The front door of a driverless truck covers its control gear and is taken off by hand for service, 60 a year. Heights are from the floor, widths from the centreline: it fills the front between a scanner slot ending at 174 mm and a sloping fascia from 855 mm, and between corner covers at ±300 mm, lying against a frame that reaches ±294 mm. Two hooks welded to its back at ±260 mm hang it on that frame, and it must rise 11 mm in front of the fascia to come off; M6 nuts wait in the frame at ±249 mm, 714 mm up, recessed grips (cup 22 x 36 mm at 755 mm, M4 studs at 730 and 780 mm) sit above them, and the safety scanner's housing behind the middle of the foot is to stay in view.

A person lifts this door, so it should be light but not flap. A sheet of 2 mm DC01, 598 x 680 mm, weighs about 6.5 kg. Lips folded back 20 mm along both sides stiffen it and reach round the frame, with 3 mm of room a side.

The lips stop 14 mm below the top edge. Otherwise they would strike the fascia when the door is raised by 11 mm to unhook it.

Two 6.6 mm holes take the M6 screws. Above each, an opening of 22.5 x 36.5 mm lets the grip's cup in, and two 4.5 mm holes take its studs. The grips therefore stay on the door when its screws are out.

A notch in the foot, 88 mm wide at the bottom, 36 at the top and 57 high, leaves the scanner's housing in view. Everything is cut by laser in the flat, so only two bends remain.

The part in build123d (millimetres):

```python
"""Door. Its lips stop short of the top, so that it can rise in front of the fascia."""

from math import radians, tan
from build123d import *

FRONT = (-1, 0, 0)
LEFT = (0, -1, 0)
SIDES = (-1, 1)  # left, right
CLEAR = {3: 3.4, 4: 4.5, 5: 5.5, 6: 6.6, 8: 9, 10: 11, 12: 13.5, 16: 17.5}  # ISO 273 medium
HALF_W = 395
CORNER = 95
DOOR_Y = HALF_W - CORNER
SKIN, SEAM = 2, 1.5
SLOT_Z = 124
SLOT_H = 50
FASCIA_Z = 855
NOTCH = (88, 36, 57)  # in the door, over the safety scanner: foot, top, height
LATCH_AT = (249, 746)
GRIP_CUP, GRIP_CUP_V, GRIP_STUDS, GRIP_SCREW = (22, 36, 14), 9, ((0, -16), (0, 34)), (0, -32)  # behind each door grip
DOOR_LIFT = 11


def seat(point, normal, across=None):
    """A place on a face: z points out of it."""
    return Location(Plane(origin=point, x_dir=across, z_dir=normal))


def on(place, points, z=0):
    """Places at points of a face, z above it."""
    return [place * Pos(u, v, z) for u, v in points]


def facing_front(x, y, z):
    return seat((x, y, z), FRONT, LEFT)


LATCHES = [facing_front(0, s * LATCH_AT[0], LATCH_AT[1]) for s in SIDES]
DOOR_SCREWS = [place * Pos(*GRIP_SCREW) for place in LATCHES]
GRIP_NUTS = [stud for place in LATCHES for stud in on(place, GRIP_STUDS)]


def outline(*points, mode=Mode.ADD):
    """Sketches a polygon, whichever way round it is given."""
    turning = sum(a[0] * b[1] - b[0] * a[1] for a, b in zip(points, points[1:] + points[:1]))
    Polygon(*(points if turning > 0 else points[::-1]), align=None, mode=mode)


def block(x, y, z, mode=Mode.ADD):
    """A box between the limits x, y and z."""
    with Locations((min(x), min(y), min(z))):
        Box(abs(x[1] - x[0]), abs(y[1] - y[0]), abs(z[1] - z[0]), align=Align.MIN, mode=mode)


def about(size):
    return -size / 2, size / 2


def boss(d, z0, z1, at=((0, 0),), mode=Mode.ADD):
    """Cylinders along z of each place."""
    with Locations(*at), Locations((0, 0, (z0 + z1) / 2)):
        Cylinder(d / 2, abs(z1 - z0), mode=mode)


def bore(d, z0, z1, at=((0, 0),)):
    boss(d, z0, z1, at, Mode.SUBTRACT)


def folded(t, r, *facets):
    """Sheet of thickness t, bent to the inside radius r. A facet lists the corners of its show face: the first
    runs anticlockwise, and each later one starts with the edge on which it is bent from an earlier one."""
    facets = [[Vector(p) for p in facet] for facet in facets]
    sharp = [Face(Wire.make_polygon(facet)) for facet in facets]
    flats, bends = list(sharp), []
    normals = [sum((a.cross(b) for a, b in zip(facets[0], facets[0][1:] + facets[0][:1])), Vector()).normalized()]

    def inward(k, a, b):
        way = sharp[k].normal_at().cross(b - a).normalized()
        return way if sharp[k].is_inside((a + b) / 2 + way * 0.2, 1e-4) else -way

    def trim(k, a, b, depth):
        """Sets a facet back from an edge, with a relief where the sheet goes on beside it."""
        way = inward(k, a, b)
        for end, along in ((a, (a - b).normalized()), (b, (b - a).normalized())):
            goes_on = sharp[k].is_inside(end + along * 3 * t + way * 0.01, 1e-4)
            cuts = [((a + b) / 2, end + along * (t if goes_on else 4 * (depth + t)), depth)] + [(end, end + along * t, depth + t)] * goes_on
            for p, q, deep in cuts:
                rest = flats[k].cut(Face(Wire.make_polygon([p, q, q + way * deep, p + way * deep])))
                flats[k] = max(rest.faces(), key=lambda face: face.area)

    for k, facet in enumerate(facets[1:], 1):
        for n, (a, b) in enumerate(zip(facet, facet[1:] + facet[:1])):
            for j in [j for j in range(k) if all(sharp[j].is_inside(a + (b - a) * f, 1e-3) for f in (0.3, 0.7))][:1]:
                out, onward = -inward(j, a, b), inward(k, a, b)
                angle = out.get_angle(onward)
                if n == 0:
                    axis, away = out.cross(onward).normalized(), onward.dot(normals[j]) < 0
                    normals.append(normals[j].rotate(Axis((0, 0, 0), axis), angle))
                    setback = (r + t * away) * tan(radians(angle / 2))
                    bends.append((j, k, a - out * setback, a + onward * setback, (b - a).dot(axis), axis, angle, away))
                else:
                    setback = t * tan(radians(angle / 2)) + 0.2  # an open corner
                trim(j, a, b, setback)
                trim(k, a, b, setback)

    solids = [Solid.extrude(flat, -normal * t) for flat, normal in zip(flats, normals)]
    for j, k, start, end, length, axis, angle, away in bends:
        spans = [sorted((0, length))]
        for flat, line in ((flats[j], start), (flats[k], end)):
            along = [(Vector(v) - line).dot(axis) for v in flat.vertices() if (Vector(v) - line).cross(axis).length < 1e-4]
            spans.append((min(along), max(along)))
        low, high = max(span[0] for span in spans), min(span[1] for span in spans)
        low, high = low + (low > spans[0][0] + 1e-4) * t / 2, high - (high < spans[0][1] - 1e-4) * t / 2
        p, q, through = start + axis * low, start + axis * high, -normals[j] * t
        centre = start - normals[j] * (r + t if away else -r)
        solids.append(Solid.revolve(Face(Wire.make_polygon([p, q, q + through, p + through])), angle, Axis(centre, axis)))
    add(solids[0].fuse(*solids[1:], tol=1e-4).clean())


y, z0, z1, lip = DOOR_Y - 1, SLOT_Z + SLOT_H, FASCIA_Z - SEAM, 20
lip_top = z1 - DOOR_LIFT - 3
with BuildPart() as part:
    folded(SKIN, SKIN, [(0, y, z0), (0, -y, z0), (0, -y, z1), (0, y, z1)],
           *[[(0, s * y, z0), (0, s * y, z1), (lip, s * y, z1), (lip, s * y, z0)] for s in SIDES])
    block((2 * SKIN + 1, lip), about(2 * y), (lip_top, z1), Mode.SUBTRACT)
    with BuildSketch(Plane.YZ) as cuts:
        outline((-NOTCH[0] / 2, z0), (NOTCH[0] / 2, z0), (NOTCH[1] / 2, z0 + NOTCH[2]), (-NOTCH[1] / 2, z0 + NOTCH[2]))
        fillet(cuts.vertices().sort_by(Axis.Y)[-2:], 10)
        with Locations(*[(s * LATCH_AT[0], LATCH_AT[1] + GRIP_CUP_V) for s in SIDES]):
            RectangleRounded(GRIP_CUP[0] + 0.5, GRIP_CUP[1] + 0.5, 3)
    extrude(amount=SKIN, mode=Mode.SUBTRACT)
    bore(CLEAR[4], 0, -SKIN, GRIP_NUTS)
    bore(CLEAR[6], 0, -SKIN, DOOR_SCREWS)

result = part.part
```
